A small lift inside a drone station runs on a profile rail up a fixed mast. Give it a dead stop at the top, in case its motor overruns. It also has to come off, so that the rail's carriage can be slid on from above.

Take the middle of the mast's top face as datum. The mast is 30 wide and 15 deep, with two M4 threads, 10 deep, at ±8 across the width. The rail is on the front face. Its carriage is 27 wide and fills the space from 10.5 to 20.5 in front of the datum. The lift's arm is bolted to the carriage's front, from 20.5 on, and rises past the mast's top; the stop must clear it. The motor can push up with 250 N at most. Dry, indoors, rarely hit; 60 a year.

A flat plate that overhangs the rail does the whole job. It is 30 mm wide like the mast, flush at the back, and reaches 19 mm forward, so it catches 8.5 of the carriage's 10 mm and stays 1.5 mm clear of the arm.

The thickness comes from the hit. If the carriage strikes the very edge, 250 N x 19 mm = 4.75 N·m bends the plate across its screw holes. With 3 mm of 6061 that is 4,750 / ((30 - 9) x 3² / 6) = 151 MPa, well under yield. Each screw then sees about 440 N, which M4 takes easily.

It is laser-cut with 3 mm corners and two 4.5 mm holes, then tumbled, since fingers work near it, and anodised. Two screws free it when the carriage has to come off.

The model, in build123d:

```python
"""Mast cap."""

from functools import cache
from build123d import *

UP = (0, 0, 1)
SIDES = (1, -1)
CLEAR = {2: 2.4, 3: 3.4, 4: 4.5, 5: 5.5, 6: 6.6}  # ISO 273 clearance holes
PLATE_T = 3
MAST_SCREWS = 8


def boss(d, points, way, length, mode=Mode.ADD):
    with Locations(*[Location(Plane(p, z_dir=way)) for p in points]):
        Cylinder(d / 2, length, align=(Align.CENTER, Align.CENTER, Align.MIN), mode=mode)


def drill(d, points, way, depth):
    boss(d, points, way, depth, Mode.SUBTRACT)


def rounded(points):
    """A face through corners (x, y) or (x, y, radius)."""
    with BuildSketch(mode=Mode.PRIVATE) as face:
        turn = sum(a[0] * b[1] - b[0] * a[1] for a, b in zip(points, points[1:] + points[:1]))
        Polygon(*[p[:2] for p in (points if turn > 0 else points[::-1])], align=None)
        for p in points:
            if len(p) > 2:
                fillet(face.vertices().sort_by_distance((*p[:2], 0))[0], p[2])
    return face.sketch


@cache
def make_mast_cap():
    with BuildPart() as cap:
        with BuildSketch():
            add(rounded([(x, y, 3) for x, y in ((-15, -19), (15, -19), (15, 7.5), (-15, 7.5))]))
        extrude(amount=PLATE_T)
        drill(CLEAR[4], [(s * MAST_SCREWS, 0, 0) for s in SIDES], UP, PLATE_T)
    return cap.part


result = make_mast_cap()
```
